One clamp of a robot gripper sits aslant on a welded steel bracket. The bracket has an upright base and a tilted pad; this piece joins the two.
- Datum: the base's outer face, at the height of the middle of the pad's back.
- The base runs from 68 mm below to 48 mm above.
- The pad's back is 64 mm wide. Its middle stands 77 mm out, and it leans 40° from upright with its top toward the base.
- Along the clamp, screws on one side and a driver's window on the other leave 27 mm for the web and its seams.
- Load: 220 N in any direction at the jaw, 220 mm out from the base, 120 mm above the datum and 134 mm ahead of the web.
- Weld spatter; painted with the bracket.
- Six a year.

The load is small: seen from above, the jaw is 258 mm from the web's root, so 220 N gives 57 N m. What matters is stiffness in every direction, in a narrow gap between a screw and a window.

So the web is a single thick plate of S235, 15 mm, which leaves 12 mm in all for the seams on its two sides. It is laser-cut and needs no machining, because base and pad are faced after welding.

It has four straight edges. At the base it is 49 mm high. The other end is cut to the pad's slope and follows it for 38 mm. The lower edge is level and 84 mm long.

Bent sideways, its weak way, the section at the base has 49 x 15² / 6 = 1,840 mm³, so the stress is 31 MPa. The twist from the jaw, up to 37 N m, adds about 13 MPa of shear.

The model, in build123d:

```python
"""Web A. The base's outer face is x = 0, and the pad lies toward -x. y is up, with the brief's datum at y = 339.6; the thickness runs along z, toward the jaw."""

from build123d import *

UP = (0, 0, 1)
BOX_X = 157
PAD = 14
THIN_PAD = 11
COLUMN = 80
COLUMN_LEFT = BOX_X - COLUMN / 2
BRIDGE_X = 100
BRIDGE_SPAN = 190
LEG_Y = -250
LOWER_Z = 62
BRACKET_WEB = 15
WEB_A = ((332, 381), (-10, 28))
BACK = -69
MOUNT_DOWEL_ROWS = (52, 80)
CLAMPS = {"A": ((-49, -260, 393), 140), "B": ((341, -290, 307), 45),
          "C": ((BRIDGE_X + BRIDGE_SPAN / 2 - BACK, LEG_Y - MOUNT_DOWEL_ROWS[1], LOWER_Z), 0),
          "D": ((BRIDGE_X - BRIDGE_SPAN / 2 + BACK, LEG_Y - MOUNT_DOWEL_ROWS[0], LOWER_Z), 180)}


def outline(points, rounds=None, bevels=None):
    """Adds a polygon to the open sketch; rounds and bevels give a radius or a chamfer by the corner's number."""
    with BuildSketch() as shape:
        Polygon(*points, align=None)
        corner = lambda k: shape.vertices().sort_by_distance((*points[k], 0))[0]
        for k, r in (rounds or {}).items():
            fillet(corner(k), r)
        for k, c in (bevels or {}).items():
            chamfer(corner(k), c)
    add(shape.sketch if shape.face().normal_at().Z > 0 else -shape.face())


CLAMP = {k: Location(pivot, (0, -roll, 0)) for k, (pivot, roll) in CLAMPS.items()}


def point(place, p):
    return (place * Pos(Vector(p))).position


def way_of(place, way):
    return point(place, way) - place.position


BASE_A_X = COLUMN_LEFT - PAD - THIN_PAD


def bracket_web(clamp, base_x, heights, ends):
    """From the bracket's base to the back of its slanted pad."""
    upward = 1 if way_of(CLAMP[clamp], UP).Z > 0 else -1
    low, high = (point(CLAMP[clamp], (BACK - PAD, 0, upward * e)) for e in ends)
    with BuildSketch() as shape:
        outline([(0, heights[0]), (low.X - base_x, low.Z), (high.X - base_x, high.Z), (0, heights[1])])
    extrude(shape.sketch, amount=BRACKET_WEB)


with BuildPart() as web:
    bracket_web("A", BASE_A_X, *WEB_A)

result = web.part
```
